Four of these hold the filter frame up against its seal in a pool cleaner, and the owner frees the filter by turning each a quarter turn with wet fingers. That makes 80,000 a year.

Origin: the pivot's axis, at the level of the frame's underside; the frame lies towards −x. Its rim begins 6.5 mm from the axis, and its open mesh window begins at 19 mm. The pivot is a 5.5 mm post on the cover, 2.7 mm long, below a 6.5 mm shoulder at z = 0. A 12 mm washer closes its lower end.

The compressed seal pushes the frame down with about 20 N per button. When turned, the button must clear the rim completely. Below it there is open space. The water is chlorinated, and the part is shaded from the sun.

The quarter turn sets the width. At 11 mm the button's side is 5.5 mm from the axis, so it clears the rim at 6.5 mm by 1 mm. The nose reaches 16 mm, which gives it 9.5 mm of rim to hold and keeps it off the mesh window.

The plate is 2.5 mm thick, so it turns on the 2.7 mm post with 0.2 mm to spare. The hole is 5.75 mm. If the 20 N acts right at the tip, the moment at the washer's edge is 20 × 10 = 200 N·mm. On 11 × 2.5 mm that is 17 MPa, which ABS carries.

A rib 2 mm thick and 7 mm tall under the nose is the finger grip, and it stiffens the tip as well. The part is moulded, parted at its flat bearing face, and needs no slides.

The part in build123d (millimetres):

```python
"""Filter button. z = 0 bears on the filter's rim; its nose points along -x."""

import math
from build123d import *

BUTTON_REACH = 16
BUTTON_W = 11
BUTTON_T = 2.5
BUTTON_PIVOT = 5.5
SUB = Mode.SUBTRACT


def tan(degrees):
    return math.tan(math.radians(degrees))


def post(spots, root, tip, d, draft=0.75, mode=Mode.ADD, plane=Plane.XY):
    """Round bosses or cored holes from root to tip; d at the tip, wider towards the root."""
    way, length = math.copysign(1, tip - root), abs(tip - root)
    places = [Plane(plane.from_local_coords((u, v, root)), x_dir=plane.x_dir, z_dir=plane.z_dir * way) for u, v in spots]
    add([Solid.make_cone(d / 2 + length * tan(draft), d / 2, length, at) if draft else Solid.make_cylinder(d / 2, length, at)
         for at in places], mode=mode)


def hole(spots, start, end, d, plane=Plane.XY):
    post(spots, start, end, d, 0, SUB, plane)


def pad(x, y, size, root, tip, radius=0, draft=1, mode=Mode.ADD):
    """A drafted rectangular rib, block or pocket; size at its root."""
    with BuildSketch(Plane.XY.offset(root)) as sketch:
        with Locations((x, y)):
            RectangleRounded(*size, radius) if radius else Rectangle(*size)
    extrude(sketch.sketch, abs(tip - root), dir=(0, 0, math.copysign(1, tip - root)), taper=draft, mode=mode)


with BuildPart() as button:
    reach = BUTTON_REACH - BUTTON_W / 2
    pad(-reach / 2, 0, (reach + BUTTON_W, BUTTON_W), 0, -BUTTON_T, BUTTON_W / 2 - 0.5)
    pad(4.5 - BUTTON_REACH, 0, (8, 2), -BUTTON_T, -BUTTON_T - 7)
    hole([(0, 0)], 0, -BUTTON_T, BUTTON_PIVOT + 0.25)

result = button.part
```
